- Supports half of a finger guard on a fan's inlet. Two are used per fan, facing each other: 200,000 a year.
- Datum: fan axis; inlet face z = 0, outward positive.
- Fixing: snap rivets at (41.25, 41.25) and (41.25, -41.25), shank 4.3 mm, head 8 mm. Each clamps 1.8 to 2.2 mm of thickness on the face.
- Six wire rings, 1.2 mm thick and 20, 30, 45, 59.5, 74.5 and 89 mm in diameter, are welded on its outer side. The leg must cross every one.
- Rotor: a boss of 7.2 mm radius turns at z = -2.2, blades at z = -4.5.
- A finger or cable may push with 10 N, in the worst case all on this leg. It must not reach the rotor.
- It should block little air.

A single bent wire can be bracket and support at once: an eye, a V and an eye. I use 2 mm low-carbon steel wire, counted as S355, which fits the rivets' grip and welds to the rings. It is painted after welding.

- **Eyes:** 4.4 mm inside, closed over 280°, so that they sit round the shanks and under the heads.
- **V:** two straight arms run in from the corners and meet in a 4 mm bend, 6.2 mm from the axis. That is inside the smallest ring, so each arm crosses all six.
- **Stiffness:** with 5 N on each arm at 52 mm, the end moves 5 × 52³ / (3 × 205,000 × 0.785) = 1.5 mm of the 2.2 available. The stress is 5 × 52 / 0.785 = 330 MPa, just under yield. Tilt at the rivets adds to the movement and the rings share the load, so the finished guard has to be tested.

CAD program (CadQuery, mm):

```python
"""Guard leg. Here z = 0 is the wire's centreline, 1 mm outward of the fan's inlet face."""

import math
import cadquery as cq

PITCH, HOLE = 82.5, 4.4
LEG_WIRE = 2
EYE_ARC = 280
KNEE_R = 4
EYE_R = (HOLE + LEG_WIRE) / 2
LEG_L = PITCH / math.sqrt(2) - EYE_R - KNEE_R


def polar(r, angle):
    return r * math.cos(math.radians(angle)), r * math.sin(math.radians(angle))


def leg_path():
    """A V of wire with an eye at each end."""
    eye = cq.Vector(PITCH / 2, PITCH / 2)
    top = eye + cq.Vector(*polar(EYE_R, -45))
    knee = top - cq.Vector(*polar(LEG_L, 45))
    mid = eye + cq.Vector(*polar(EYE_R, EYE_ARC / 2 - 45))
    end = eye + cq.Vector(*polar(EYE_R, EYE_ARC - 45))
    bend_x = knee.x - KNEE_R * (1 - math.cos(math.radians(45)))
    return (
        cq.Workplane("XY")
        .moveTo(end.x, end.y)
        .threePointArc((mid.x, mid.y), (top.x, top.y))
        .lineTo(knee.x, knee.y)
        .threePointArc((bend_x, 0), (knee.x, -knee.y))
        .lineTo(top.x, -top.y)
        .threePointArc((mid.x, -mid.y), (end.x, -end.y))
        .wire()
    )


path = leg_path()
start = path.val().startPoint()
tangent = cq.Vector(*polar(1, EYE_ARC - 45 - 90))
leg = (
    cq.Workplane(cq.Plane(origin=start, xDir=(0, 0, 1), normal=tangent))
    .circle(LEG_WIRE / 2)
    .sweep(path)
)

result = leg
```
